Moving half of a 50 Hz contactor magnet. Sizes run from the middle of its back face.
- It faces an E-shaped core, 56 mm wide and 16 mm deep: centre leg 14 mm and 0.15 mm short against sticking, outer legs 8 mm. Its pole faces lie 17.5 mm from the back and close a 5.5 mm gap at the outer legs.
- The centre leg enters a coil bore with 0.8 mm a side. When closed, the coil's front stands 8.3 mm from the back plane, between the outer legs.
- A plastic carrier holds it between cheeks 16.3 mm apart by a grooved pin, 2.5 mm and swollen to 2.65 at its middle, 3.5 mm from the back. The pin must sit tight here.
- Peak flux in the centre leg is 0.295 mWb.
- It strikes the core at every closing, and the outer poles must meet flat.
- 300,000 a year.

Alternating flux would heat a solid block with eddy currents, so the armature is a stack of stamped 0.5 mm electrical steel sheets, 16 mm deep.

Its legs copy the core's 14 and 8 mm, so the poles line up. The outer ones meet face to face; the centre ones stay 0.15 mm apart, so that remanence does not hold the armature once the coil is off. The core's short leg gives that gap, so all three poles here lie in one plane. The centre leg runs at 0.295 mWb / 224 mm² = 1.32 T. The yoke carries half of that flux through 7.5 x 16 mm, or 1.23 T between the rivets, and clears the coil's front by 0.8 mm when closed.

Six holes of 2.1 mm take rivets: two beside the centre leg, two in the corners and two in the outer legs near the poles, where the blows would otherwise spread the sheets. The 2.5 mm pin hole sits on the centre line and grips the swollen middle of the pin. The sheets are stamped with stock on the poles, which are then ground flat together.

The part in OpenSCAD (millimetres):

```openscad
// Armature.

$fn = 96;

GAP = 3.6;
WIPE = 1.9;  // in use, play at the armature pin leaves 1.75 of wipe
STROKE = GAP + WIPE;
BAR_Z = 54.5;
PIN_D = 2.5;
IRON_W = 56;
STACK = 16;
LEG = 14;
OUTER_LEG = 8;
YOKE = 7.5;
POLE_Z = 31;
RIVET_D = 2;
RIVET_X = 7.5;
RIVET_Z = 3.5;
RIVET_POLE = 5;
PAPER_T = 0.5;
ARMATURE_Z = BAR_Z - PAPER_T;
ARMATURE_H = ARMATURE_Z - POLE_Z - STROKE;

CORNER_R = 1.5;
WINDOW_R = 0.5;
inner = IRON_W / 2 - OUTER_LEG;
eps = 0.01;

// Beside the centre leg, in the corners and under the outer poles of a stack.
module rivet_places(height) {
    leg = (IRON_W - OUTER_LEG) / 2;
    for (side = [-1, 1], p = [[RIVET_X, RIVET_Z], [leg, RIVET_Z], [leg, height - RIVET_POLE]])
        translate([side * p[0], p[1]]) children();
}

// Block with its two lower corners rounded.
module blank(height) {
    hull() {
        for (side = [-1, 1])
            translate([side * (IRON_W / 2 - CORNER_R), CORNER_R]) circle(CORNER_R);
        translate([-IRON_W / 2, CORNER_R]) square([IRON_W, height - CORNER_R]);
    }
}

// Space between the centre leg and the right outer leg, rounded at the outer leg.
module window(height) {
    width = inner - LEG / 2;
    depth = height - YOKE + eps;
    translate([LEG / 2, YOKE]) hull() {
        translate([width - WINDOW_R, WINDOW_R]) circle(WINDOW_R);
        square([width - WINDOW_R, depth]);
        translate([0, WINDOW_R]) square([width, depth - WINDOW_R]);
    }
}

module stack(height) {
    rotate([90, 0, 0])
        linear_extrude(STACK, center = true)
            difference() {
                blank(height);
                window(height);
                mirror([1, 0]) window(height);
                rivet_places(height) circle(d = RIVET_D + 0.1);
                // for the grooved pin
                translate([0, RIVET_Z]) circle(d = PIN_D);
            }
}

stack(ARMATURE_H);
```
